The swivel motor of a welding robot pokes out through an opening in a sloping face of the casting. It needs a lid against spatter, dust and knocks. Datum: low end of that face, which leans 42°; u runs up the slope, v across, h square to it.

- Flat seat: u 10 to 285, v −56 to 110
- Opening: u 36 to 262, v −40 to 94
- M5 threads at u 100 and 205, v −48 and 102
- Motor, v −14 to 66: its corners reach (u 111, h 72), (134, 83) and (179, 43)
- Taken off from outside with a hexagon key
- 1,500 a year

The motor's profile is a lopsided peak, and the cover follows it: two slopes meet in a 38 mm radius, about 100 mm above the seat. The highest motor corner, at 83 mm, stays clear of the 3 mm wall.

Injection moulding in ABS suits this closed shape at 1,500 a year, and the colour is in the plastic. The cover is pulled square to its seat, with 2° of draft on the sides.

The threads lie inside the cover's own outline. Four flutes therefore run down the side walls along the pull, to a 3 mm foot at each screw. A straight key reaches the heads, no slides are needed in the mould, and the folds stiffen the long walls. The wall keeps close to 3 mm round the flutes.

On the seat the cover measures about 262 × 164 mm and overlaps the opening all round.

The model, in CadQuery:

```python
"""Swivel cover."""

import math
import cadquery as cq

CLEAR = {3: 3.4, 4: 4.5, 5: 5.5, 6: 6.6, 8: 9, 10: 11, 12: 13.5, 16: 18}

RIM_Y0, RIM_Y1 = -55, 109
RIM_HOLES = [(u, v) for u in (100, 205) for v in (RIM_Y0 + 7, RIM_Y1 - 7)]
SHELL = 3  # wall of the moulded covers
SWIVEL_COVER_SIDE = [(-4, -20), (304, -20), (116, 113)]
CREST_RADIUS = 38


def flute_section(grow):
    """Section of a flute, grown all round."""
    return cq.Sketch().rect(18 + 2 * grow, 37 + 2 * grow).vertices().fillet(7 + grow)


def swivel_cover_form(inset):
    """The cover as it stands on the rim; its flutes run along the pull and give way to the screws."""
    side = cq.Workplane("XZ", origin=(0, RIM_Y1 + 5, 0)).polyline(SWIVEL_COVER_SIDE).close()
    if inset:
        side = side.offset2D(-inset)
    form = side.extrude(RIM_Y1 - RIM_Y0 + 10).edges("|Y and >Z").fillet(CREST_RADIUS - inset)

    ends = (
        cq.Workplane("XY", origin=(150, (RIM_Y0 + RIM_Y1) / 2, -1 if inset else 0))
        .rect(360, RIM_Y1 - RIM_Y0 - 2 * inset)
        .extrude(120, taper=2)
    )
    form = form.intersect(ends)
    form = form.faces("<Y or >Y").edges("not <Z").fillet(11 - inset)

    depth = 110 - SHELL + 2 * inset
    grow = inset + 5.5
    for u, v in RIM_HOLES:
        flute = (
            cq.Workplane("XY", origin=(u, v - 11.5 if v < 0 else v + 11.5, 110 - depth))
            .placeSketch(
                flute_section(grow - depth * math.tan(math.radians(3))),
                flute_section(grow).moved(cq.Location(cq.Vector(0, 0, depth))),
            )
            .loft()
        )
        form = form.cut(flute)
    return form


screw_holes = cq.Workplane("XY").pushPoints(RIM_HOLES).circle(CLEAR[5] / 2).extrude(SHELL + 1)

result = swivel_cover_form(0).cut(swivel_cover_form(SHELL)).cut(screw_holes)
```
